We need the open-topped case of a slide-in drone battery; a lid is welded on later. Datum: the floor, 0.5 mm aft of midway between the rotors, tail toward +y, battery home.

The case enters through a tail opening 28.5 mm wide, z 14.85 to 26.35, and ends flush with the tail at y 45.7. Below that opening is a slot 16.1 mm wide, down through the body's underside at z 7.5 and open there, from y 37.5 aft. A cross wall in the body has its front face at y 36.2 and its top edge at z 10.2, with 12 mm of width free above it. The battery must catch there by itself and come free with one finger, without tools.

Two contact blades at x ±2.5, z 19, reach back to y −17 from a block ending at y −22.4.

Contents: a pouch cell 25 × 40 × 7.5 mm, a socket 10 × 5.5 × 6 mm for the blades, and a charging board with a micro-USB socket facing −x at y −14.5. No finger may reach the cell. 300,000 a year.

The catch has to bend while the cell above it stays sealed. I mould case and latch together in ABS, with 0.9 mm walls.

The latch is a tongue 8 mm wide and 1.5 mm thick under a closed floor. Two side slides form the gap between them. Its barb hooks 0.7 mm below the wall's edge. With about 16 mm from root to finger rib and a modulus of 2,200 MPa, some 4 N frees it. The root then sees 4.2 × 16.2 / 3 = 23 MPa. A stop at the tip meets the floor after 1.8 mm, before the tongue can yield.

The case is 28 mm wide and, with its lid, 11 mm high, which leaves 0.25 mm all round in the opening. Chamfers on its nose, 1.5 mm at the sides, lead it in. A hollow block 15.6 mm wide fills the slot under the tail.

Inside, low ribs fence the socket, carry the charging board and keep the cell off it. Notches in the front and side walls admit the contact blades and the USB plug.

The model, in build123d:

```python
"""Battery case."""

import math
from build123d import *

WALL = 0.9
COVER_WALL = 1
RIB = 1
DRAFT = 1
RIB_DRAFT, SHUT_OFF = 0.6, 3
PLAY = 0.1
TAIL_SEAM = 19.4
TAIL_Y = 45.7
BACK_DRAFT = 2
TAIL_TUCK = 10
PACK_W = 28
PACK_Z = (15.1, 26.1)
PACK_FRONT_Y = -22
KEY_W, KEY_Y, KEY_Z, KEY_HOLLOW_Y, CATCH_Y, CATCH_Z = 15.6, 37.7, 7.9, 42.6, 36.2, 10.2
TONGUE_W, TONGUE_Y, TONGUE_Z, BARB, FINGER_RIB_Y = 8, (23, 41.6), (10.5, 12), 0.7, 39.8
TONGUE_TRAVEL, KEEL = 1.8, (10.2, 0.17)  # to its stop; half width and height of the drafted pad over it
PACK_TABS_Y, PACK_TAB, LID_T, PACK_EDGE_R = (-14.5, 31), (8.6, 4.5), 0.95, 0.8
PACK_NOSE = (1.5, 0.6, 0.4)  # lead-in at the sides, below and above
CELL_Y = 3.4
SOCKET = (10, 5.5, 6)
USB = (7.5, 5, 2.5)
BOARD_T = 0.8
CHARGE_Z, CHARGE_X, CHARGE_Y = 17.2, (-12.5, -6.4, -1.4), (-19.8, -12.8, 2.2)


def tan(degrees):
    return math.tan(math.radians(degrees))


def outline(points, inset=0.0):
    """A face in XY through corners (x, y) or (x, y, radius), its sides moved inward by inset."""
    corners = [Vector(p[0], p[1]) for p in points]
    sense = math.copysign(1, sum(a.cross(b).Z for a, b in zip(corners, corners[1:] + corners[:1])))
    ends = []
    for k, point in enumerate(points):
        come, go = (corners[k] - corners[k - 1]).normalized(), (corners[(k + 1) % len(points)] - corners[k]).normalized()
        turn = math.atan2(come.cross(go).Z, come.dot(go))
        left = Vector(0, 0, 1).cross(come + go).normalized()
        at = corners[k] + left * (sense * inset / math.cos(turn / 2))
        r = max(point[2] - inset * sense * math.copysign(1, turn), 0.4) if len(point) > 2 else 0
        run = r * abs(math.tan(turn / 2))
        ends.append((at - come * run, at + left * math.copysign(r / math.cos(turn / 2) - r, turn), at + go * run) if r else (at,))
    edges = []
    for this, after in zip(ends, ends[1:] + ends[:1]):
        edges += [Edge.make_three_point_arc(*this)] if len(this) > 1 else []
        edges += [Edge.make_line(this[-1], after[0])] if (after[0] - this[-1]).length > 1e-6 else []
    return Face(Wire(edges))


def whole(half):
    """A symmetric outline from the corners of its +x half."""
    return [*half, *[(-p[0], *p[1:]) for p in reversed(half) if p[0]]]


def oblong(x0, x1, y0, y1, r=0):
    return [(x, y, r) if r else (x, y) for x, y in ((x0, y0), (x1, y0), (x1, y1), (x0, y1))]


def prism(points, z0, z1, draft=0.0, inset=0.0, at=None):
    """An outline extruded from z0 to z1. It has its size at z0 (or at the height at), and leans in by draft toward z1."""
    solid = Solid.extrude(Pos(Z=z0) * outline(points, inset), (0, 0, z1 - z0))
    sides = [f for f in solid.faces() if abs(f.normal_at().Z) < 0.5]
    return solid.draft(sides, Plane((0, 0, z0 if at is None else at), z_dir=(0, 0, z1 - z0)), draft) if draft else solid


def slab(x0, x1, y0, y1, z0, z1, draft=0.0, r=0):
    return prism(oblong(x0, x1, y0, y1, r), z0, z1, draft)


def across(points, x0, x1, inset=0.0):
    """An outline of (y, z) corners, extruded along x."""
    return Plane.YZ * prism(points, x0, x1, inset=inset)


def along(points, y0, y1, inset=0.0):
    """An outline of (x, z) corners, extruded along y."""
    return Plane.XZ * prism(points, -y0, -y1, inset=inset)


def both(*solids, about=Plane.YZ):
    return [*solids, *[s.mirror(about) for s in solids]]


def plane(point, normal, inset=0.0):
    normal = Vector(normal).normalized()
    return Plane(Vector(point) - normal * inset, z_dir=normal)


def tail_tuck(inset):
    return plane((0, TAIL_Y, TAIL_SEAM), (0, 1, -tan(TAIL_TUCK)), inset)


def pack_tail(inset):
    return plane((0, TAIL_Y, TAIL_SEAM), (0, 1, tan(BACK_DRAFT) / 4 - tan(1)), inset + 0.25)


def pack_skin(inset):
    """All that the pack's outside encloses, or the room that lies inset within it."""
    half, (low, high), (side, below, _) = PACK_W / 2, PACK_Z, PACK_NOSE
    with BuildPart() as skin:
        add(along(whole([(half - (high - low) * tan(RIB_DRAFT), low, 0.9), (half, high + 3 * inset)]), PACK_FRONT_Y - 1, TAIL_Y + 1, inset))
        split(bisect_by=plane((0, PACK_FRONT_Y, high), (0, -1, -tan(RIB_DRAFT)), inset * COVER_WALL / WALL), keep=Keep.BOTTOM)
        split(bisect_by=plane((0, PACK_FRONT_Y, low + below), (0, -1, -1), inset), keep=Keep.BOTTOM)
        split(bisect_by=pack_tail(inset), keep=Keep.BOTTOM)
        split(bisect_by=tail_tuck(inset), keep=Keep.BOTTOM)
        if not inset:
            fillet(skin.edges().filter_by(lambda e: e.center().Z > high - 0.01 and abs(e.center().X) > 10), PACK_EDGE_R)
        for way in (1, -1):
            split(bisect_by=plane((way * (half - side), PACK_FRONT_Y, high), (way, -1, -tan(DRAFT)), inset), keep=Keep.BOTTOM)
    return skin.part


def pack_lid_room(gap):
    """What the lid takes of the pack: its top, and four tabs down the sides."""
    z = PACK_Z[1] - LID_T
    x, half, low = PACK_W / 2 - WALL - 0.3 - gap, PACK_TAB[0] / 2 + gap, z - PACK_TAB[1] - gap
    tabs = [slab(x, 20, y - half - 1, y + half + 1, z + 0.1, low, DRAFT) & slab(0, 30, y - half, y + half, z + 0.1, low, SHUT_OFF) for y in PACK_TABS_Y]
    return slab(-20, 20, -40, TAIL_Y - 1.2 + gap, z, 40).fuse(*both(*tabs))


def latch_gap(reach):
    """The room between the latch and the closed floor, from the middle out to reach: a side core draws out of it."""
    root, (stop, top) = TONGUE_Y[0] + TONGUE_Z[1] - TONGUE_Z[0], (TONGUE_Y[1] - RIB, PACK_Z[0] - KEEL[1])
    corners = [(root, TONGUE_Z[1], 0.5), (stop, TONGUE_Z[1]), (stop, top - TONGUE_TRAVEL), (KEY_HOLLOW_Y + 0.1, top - TONGUE_TRAVEL), (KEY_HOLLOW_Y + 0.1, top), (root, top)]
    return Plane.YZ * prism(corners, 0, reach, -RIB_DRAFT)


def contact_notch():
    return slab(-4, 4, PACK_FRONT_Y - 1, PACK_FRONT_Y + 1.5, PACK_Z[0] + WALL + 0.6, PACK_Z[1], -SHUT_OFF)


def usb_notch():
    """The way to the charging socket, under a tab of the lid."""
    y, half = PACK_TABS_Y[0], USB[0] / 2 + PLAY
    return slab(-20, CHARGE_X[0] - 0.3, y - half, y + half, CHARGE_Z + BOARD_T - PLAY, PACK_Z[1] - LID_T - PACK_TAB[1], -SHUT_OFF)


low, key, floor = PACK_Z[0], KEY_W / 2, PACK_Z[0] + WALL
(y0, y1), (z0, z1), barb_y = TONGUE_Y, TONGUE_Z, CATCH_Y - 0.15
with BuildPart() as block:  # the key under the tail, open below
    add(slab(-key, key, KEY_Y, TAIL_Y + 1, low + 0.2, KEY_Z, RIB_DRAFT))
    split(bisect_by=tail_tuck(0), keep=Keep.BOTTOM)
    add(slab(-key + RIB, key - RIB, KEY_Y - 1, KEY_HOLLOW_Y, low, KEY_Z - 1, -RIB_DRAFT), mode=Mode.SUBTRACT)
    # The latch: a tongue with a barb, a finger rib, and a stop that meets the floor before the tongue yields
    tongue = [(y0, low + 0.1), (y0 + 0.1, z0, 0.8), (barb_y - 2.6, z0), (barb_y - 0.5, CATCH_Z - BARB), (barb_y - 0.02, CATCH_Z - BARB), (barb_y, z0), (FINGER_RIB_Y, z0),
              (FINGER_RIB_Y + 0.1, KEY_Z - 0.6, 0.5), (y1 - 0.1, KEY_Z - 0.6, 0.5), (y1, low + 0.1)]
    add(across(tongue, -TONGUE_W / 2, TONGUE_W / 2) & slab(-TONGUE_W / 2, TONGUE_W / 2, y0 - 1, y1 + 1, low + 1, 5, RIB_DRAFT))
    add(slab(-KEEL[0], KEEL[0], y0 + z1 - z0, KEY_HOLLOW_Y + 0.1, low + 0.1, low - KEEL[1] - 0.1))
    add(both(latch_gap(KEEL[0] + 1)), mode=Mode.SUBTRACT)
with BuildPart() as case:
    add([pack_skin(0), block.part])
    add([pack_skin(WALL), pack_lid_room(PLAY / 2)], mode=Mode.SUBTRACT)
    # The socket's pocket and the way of the contact blades
    x, y = SOCKET[0] / 2 + PLAY, PACK_FRONT_Y + WALL + SOCKET[1] + 0.25
    add([*both(slab(x, x + RIB, PACK_FRONT_Y + 0.5, y + RIB, floor + 2.5, floor - 0.1)), slab(-x, x, y, y + RIB, floor + 2.5, floor - 0.1)])
    # The charge board lies on two ribs, and a third keeps the cell off it
    (left, step, right), (front, _, rear) = CHARGE_X, CHARGE_Y
    add([slab(left + 0.5, step - 1, front + 1, front + 1 + RIB, CHARGE_Z, floor - 0.1), slab(left + 0.5, right, rear - 5 - RIB, rear - 5, CHARGE_Z, floor - 0.1),
         slab(left + 0.5, right, rear + PLAY, CELL_Y - PLAY, floor + 2, floor - 0.1)])
    add([contact_notch(), usb_notch()], mode=Mode.SUBTRACT)

result = case.part
```
